Each landing leg of a 2 kg quadcopter hangs from a socket under the body. The datum is the point where the leg's axis meets the underside of the body plate.

- The leg leans outward by 17 degrees. It is a carbon tube, 16 mm outside and 14 mm inside, whose end lies 3 mm down the axis. A 3.2 mm cross hole lies 14 mm down, parallel to the skid.
- The plate is 1.5 mm thick, with 3.4 mm holes 14 mm either side of the datum along the skid and 13 mm either side across it. M3 x 8 screws come from above.
- On the inboard side, keep within 24 mm of the datum.
- The ground is 176 mm below. A drifting landing pushes sideways there with 20 N.
- The leg must not rattle, and changes with one fastener.
- Outdoor use, 6,000 sockets a year.

The side load makes 20 × 176 = 3.5 N·m at the plate. Across the 26 mm between screw rows that is 135 N, or 68 N per screw, which brass inserts in a 35 mm square flange can take. The flange is 4.2 mm thick for 4 mm inserts.

The barrel is a closed ring of 20.8 mm, since a slit would weaken it just where it bends. It therefore cannot clamp, so four crush ribs at 15.9 mm take up the play of the 16 mm tube, which sits 18 mm deep.

One M3 cross bolt holds the leg. Tightened on a thin tube it would crush it, so two 2 mm webs reach into the tube beside the bolt and bear the squeeze. Flat seats outside take its head and nut.

PA6-GF30 is moulded with two slides, and the flange is drilled in a jig. I estimate 30 to 40 MPa at 20 N, still to be tested.

The model, in build123d:

```python
"""Leg socket."""

from math import radians, tan
from build123d import *

TUBE_BORE = 14
SEAT_D = 16.1  # bore for the 16 mm leg tube
DRAFT = 1
FINE_DRAFT = 0.6
SIDES = (1, -1)
CLEAR_D = 3.4
NUT_H = 2.4
RIB_W = 0.6
INSERT_D = 4
CORNER_R = 1
LEAD_IN = 0.4
LEG_ANGLE = 17
FLANGE_W, FLANGE_T, FLANGE_PITCH = 35, 4.2, (28, 26)
SOCKET_R, SOCKET_L = 10.4, 21
SOCKET_STOP, LEG_GRIP = 3, 15.9  # a shoulder, and four crush ribs that take up the leg's play
WEB_SPAN, WEB_GAP, WEB_W, WEB_END = 13.8, 3.6, 2, 18  # two webs inside the tube bear the cross bolt's squeeze
BOLT_AT = 14
BOLT_SEAT = 9.5
BOLT_ROOM = 8.2
FROM_BASE = (Align.CENTER, Align.CENTER, Align.MIN)


def corners(pitch):
    """The four corners of a centred rectangle."""
    return [(i * pitch[0] / 2, j * pitch[1] / 2) for i in SIDES for j in SIDES]


LEG_LEAN = Rot(LEG_ANGLE, 0, 0)


def crush_rib(length):
    """A rib along Z with its crest at x = 0, and a lead-in at its top."""
    with BuildPart() as rib:
        with BuildSketch(Plane.XZ):
            Polygon((0, 0), (LEAD_IN, 0), (LEAD_IN, length), (0, length - 2 * LEAD_IN), align=None)
        extrude(amount=RIB_W / 2, both=True)
    return rib.part


def socket_webs():
    """Two webs that span the socket's shoulder and reach into the leg tube on both sides of the cross bolt."""
    places = [(0, s * (WEB_GAP + WEB_W) / 2) for s in SIDES]
    with BuildPart() as webs:
        with BuildSketch(Plane.XY.offset(-SOCKET_STOP)), Locations(*places):
            SlotOverall(WEB_SPAN - 2 * LEAD_IN, WEB_W)
        extrude(amount=SOCKET_STOP - WEB_END, taper=FINE_DRAFT)
        with BuildSketch(Plane.XZ):
            Polygon((0, 0), (WEB_SPAN / 2, 0), (WEB_SPAN / 2, 2 * LEAD_IN - WEB_END), (WEB_SPAN / 2 - 2 * LEAD_IN, -WEB_END), (0, -WEB_END), align=None)
        revolve(axis=Axis.Z, mode=Mode.INTERSECT)
        with BuildSketch(Plane.XY.offset(-SOCKET_STOP)), Locations(*places):
            Rectangle(SEAT_D, WEB_W + 2 * LEAD_IN)
        extrude(amount=2 * SOCKET_STOP, taper=-FINE_DRAFT)
    return webs.part


def socket_bore():
    """The leg tube's seat with its shoulder and lead-in, along the leg."""
    with BuildPart() as bore:
        with BuildSketch(Plane.XZ):
            Polygon((0, SOCKET_R), (TUBE_BORE / 2 - LEAD_IN, SOCKET_R), (TUBE_BORE / 2, -SOCKET_STOP), (SEAT_D / 2, -SOCKET_STOP),
                    (SEAT_D / 2, LEAD_IN - SOCKET_L), (SEAT_D / 2 + LEAD_IN, -SOCKET_L), (0, -SOCKET_L), align=None)
        revolve(axis=Axis.Z)
    return LEG_LEAN * bore.part


drilled = True

bolt = (LEG_LEAN * Pos(0, 0, -BOLT_AT)).position
with BuildPart() as socket:
    # inclined barrel
    with Locations(LEG_LEAN * Pos(0, 0, -SOCKET_L)):
        Cylinder(SOCKET_R, 2 * SOCKET_L, align=FROM_BASE)
    split(bisect_by=Plane.XY, keep=Keep.BOTTOM)
    # flange, drafted both ways from the middle
    with BuildPart() as flange:
        with BuildSketch(Plane.YZ):
            edge, lean = FLANGE_W / 2, 2 * FLANGE_T * tan(radians(LEG_ANGLE))  # the inner edge leans with the leg and takes the gate
            Polygon((-edge, -FLANGE_T), (edge, -FLANGE_T), (edge, FLANGE_T), (-edge - lean, FLANGE_T), align=None)
        extrude(amount=FLANGE_W / 2, both=True, taper=FINE_DRAFT)
        fillet([e for e in flange.edges() if abs(e.center().X) > edge - 1 and abs(e.center().Y) > edge - 1], CORNER_R)
        split(bisect_by=Plane.XY, keep=Keep.BOTTOM)
    add(socket_bore(), mode=Mode.SUBTRACT)
    # webs and crush ribs in the seat
    with Locations(LEG_LEAN):
        add(socket_webs())
        with Locations((0, 0, -SOCKET_STOP)), PolarLocations(LEG_GRIP / 2, 4, start_angle=45):
            add(crush_rib(SOCKET_L - SOCKET_STOP - 2 * LEAD_IN), rotation=(180, 0, 0))
    split(bisect_by=Plane.XY, keep=Keep.BOTTOM)
    if drilled:
        with Locations(*corners(FLANGE_PITCH)):
            Hole(INSERT_D / 2, 2 * FLANGE_T)
    # flat seats for the cross bolt's head and nut, with room for a nut driver
    for side in SIDES:
        with BuildSketch(Plane((side * BOLT_SEAT, bolt.Y, bolt.Z), (0, 1, 0), (side, 0, 0))):
            Circle(BOLT_ROOM / 2)
        extrude(amount=NUT_H, taper=-DRAFT, mode=Mode.SUBTRACT)
    with Locations(Plane.YZ.shift_origin(bolt)):
        Hole(CLEAR_D / 2, FLANGE_W)

result = socket.part
```
